Two ferrite arcs in a motor's 27 mm bore must stay put without glue, and this part holds them. Each arc spans 130°, is 24 mm long and reaches from radius 9.5 to 13.5 mm; two fixed keys, each 3 mm long and one on each end shield, span one of the 50° gaps between them, and the part goes into the other from the rear, where it has 24.5 mm of length between the end shields and must stay clear of a rotor of 9.1 mm radius. Rotor pull and starting torque ask for an estimated 7.6 N on the magnets, at up to 85 °C, in 300,000 motors a year.

A spring that spreads the gap does the whole job. It pushes each arc round against the keys, and because the arc's ends slope, the push at both ends also drives it outward into the bore.

A hairpin of 1.4 mm spring wire is enough, and a wire bender makes it without waste. It is bent wider than it sits, and the program draws it so. Bent with parallel legs, as it sits, it would not press at all: free, each leg splays outward by 5°, which sets the tips 3.2 mm further apart. At 0.28 mm/N, pressed at the tips, I estimate 11 N when fitted, against the 7.6 N needed, to be measured on samples.

Fitted, it is 10.9 mm wide over the legs and 23.5 mm long. The straight legs lie along 18 mm of the magnet's 24 mm, but press mainly toward their rear ends, so the samples must also show that the magnets' front ends stay against their key. The legs lie in the corner between magnet and bore. The round bow goes in first and guides the legs. It lies flat across the gap and clears the rotor by 2.1 mm.

The part in FreeCAD (millimetres):

```python
"""Magnet spring, drawn free, as bent; fitted, its legs are parallel.

It lies in the plane x = 0, which in the motor is HAIRPIN_X from the axis. The leg ends are at z = 0, and the bow, at the top, points to the motor's front.
"""

import math
import FreeCAD as App
import Part
from FreeCAD import Vector

BODY_R = 15
TUBE_T = 1.5
BORE_R = BODY_R - TUBE_T
MAGNET_ANGLE = 130
GAP_ANGLE = 180 - MAGNET_ANGLE
HAIRPIN_WIRE = 1.4
HAIRPIN_LEG = 18
HAIRPIN_FREE = 10  # angle between the free legs; pressed parallel, they push with 11 N
HAIRPIN_SEAT = math.radians(GAP_ANGLE / 2) - math.asin(HAIRPIN_WIRE / (2 * BORE_R - HAIRPIN_WIRE))  # legs lie between magnet and tube
HAIRPIN_X, HAIRPIN_R = ((BORE_R - HAIRPIN_WIRE / 2) * f(HAIRPIN_SEAT) for f in (math.cos, math.sin))
HAIRPIN_SPLAY = math.radians(HAIRPIN_FREE / 2)
HAIRPIN_TIP = HAIRPIN_R / math.cos(HAIRPIN_SPLAY) + HAIRPIN_LEG * math.tan(HAIRPIN_SPLAY)
BEND_R, BEND_AT = HAIRPIN_R * math.cos(HAIRPIN_SPLAY), HAIRPIN_LEG + HAIRPIN_R * math.sin(HAIRPIN_SPLAY)  # where the legs run into the bow

bend_start = Vector(0, BEND_R, BEND_AT)
bend_end = Vector(0, -BEND_R, BEND_AT)
path = Part.Wire([
    Part.LineSegment(Vector(0, HAIRPIN_TIP, 0), bend_start).toShape(),
    Part.Arc(bend_start, Vector(0, 0, HAIRPIN_LEG + HAIRPIN_R), bend_end).toShape(),
    Part.LineSegment(bend_end, Vector(0, -HAIRPIN_TIP, 0)).toShape(),
])
leg_dir = Vector(0, -math.sin(HAIRPIN_SPLAY), math.cos(HAIRPIN_SPLAY))
profile = Part.Wire([Part.Circle(Vector(0, HAIRPIN_TIP, 0), leg_dir, HAIRPIN_WIRE / 2).toShape()])
spring = path.makePipeShell([profile], True, False)

result = spring
Part.show(result)
```
